A power board and a row of relays need a carrier low in a robot's body, isolated from road shock. Positions: x from the robot's middle, y from the carrier's own centre line.

It stands on four rubber mounts, 15 mm high with M4 threads, at (-75, ±42) and (221, ±42). A steel plate lies under about half of it, and its top is only 3 mm below the mounts' top.

On it go:
- a board 140 x 80 mm with M3 holes at x = -59 and 71, y = ±35, needing room for solder joints beneath;
- a top-hat rail 144 mm long, with M4 holes at (88, 0) and (220, 0), carrying units up to 96 mm wide.

Together they weigh about 1 kg, and shocks reach 3 g. Free room: x from -90 to 255, y within ±70. Dry, up to 65 °C. 50 a year.

The mounts stand 296 mm apart, and there is only 3 mm of air beneath. A flat 1.5 mm sheet would sag 6.5 mm under 30 N at its middle and hit the steel plate. Folding up a 14 mm lip along each long side raises the section's stiffness from 35 to about 2,050 mm⁴, and the sag along its length falls to 0.1 mm. Between the lips the sheet dips another 0.4 mm, so it sags 0.5 mm in all and stays clear of the steel. So thin 5052 sheet, laser-cut with two folds, does the job, and it stays bare in a dry box.

The shelf is 314 x 126 mm. That puts the mounts 9 mm from its ends and leaves the 96 mm units clear of the lips.

Nothing may hang below. The board's standoffs are therefore clinched flush into 4.2 mm holes, and the rail's studs into 4 mm ones. The four mount holes are 4.5 mm.

The part in CadQuery (millimetres):

```python
"""Electronics shelf."""

import cadquery as cq

SKIN_T = 1.5
CLEAR = {3: 3.4, 4: 4.5, 5: 5.5, 6: 6.6, 8: 9}  # clearance holes
STANDOFF_HOLE = 4.2
SHELF_X = (-84, 230)
SHELF_W = 126
SHELF_LIP = 14
MOUNTS = [(x, y) for x in (SHELF_X[0] + 9, SHELF_X[1] - 9) for y in (-42, 42)]  # on the shelf
BOARD_EDGE = 5
POWER_BOARD = (140, 80)
POWER_X = 6
DIN_X = 154
DIN_HOLE_X = 66


def corners(w, h):
    return [(x * w / 2, y * h / 2) for x in (-1, 1) for y in (-1, 1)]


def board_holes(size):
    return corners(size[0] - 2 * BOARD_EDGE, size[1] - 2 * BOARD_EDGE)


def channel(x, width, height, t):
    """A sheet channel along x, open at the top, bent at an inner radius of one thickness."""
    length = x[1] - x[0]
    inside = (
        cq.Workplane("XY", origin=(x[0], 0, t))
        .box(length, width - 2 * t, height - t, centered=(False, True, False))
        .edges("|X and <Z")
        .fillet(t)
    )
    return (
        cq.Workplane("XY", origin=(x[0], 0, 0))
        .box(length, width, height, centered=(False, True, False))
        .edges("|X and <Z")
        .fillet(2 * t)
        .cut(inside)
    )


POWER_HOLES = [(POWER_X + x, y) for x, y in board_holes(POWER_BOARD)]
DIN_HOLES = [(DIN_X + s * DIN_HOLE_X, 0) for s in (-1, 1)]

shelf = (
    channel(SHELF_X, SHELF_W, SHELF_LIP, SKIN_T)
    .copyWorkplane(cq.Workplane("XY", origin=(0, 0, SHELF_LIP)))
    .pushPoints(MOUNTS)
    .hole(CLEAR[4])
    .pushPoints(POWER_HOLES)
    .hole(STANDOFF_HOLE)
    .pushPoints(DIN_HOLES)
    .hole(4)
)

result = shelf
```
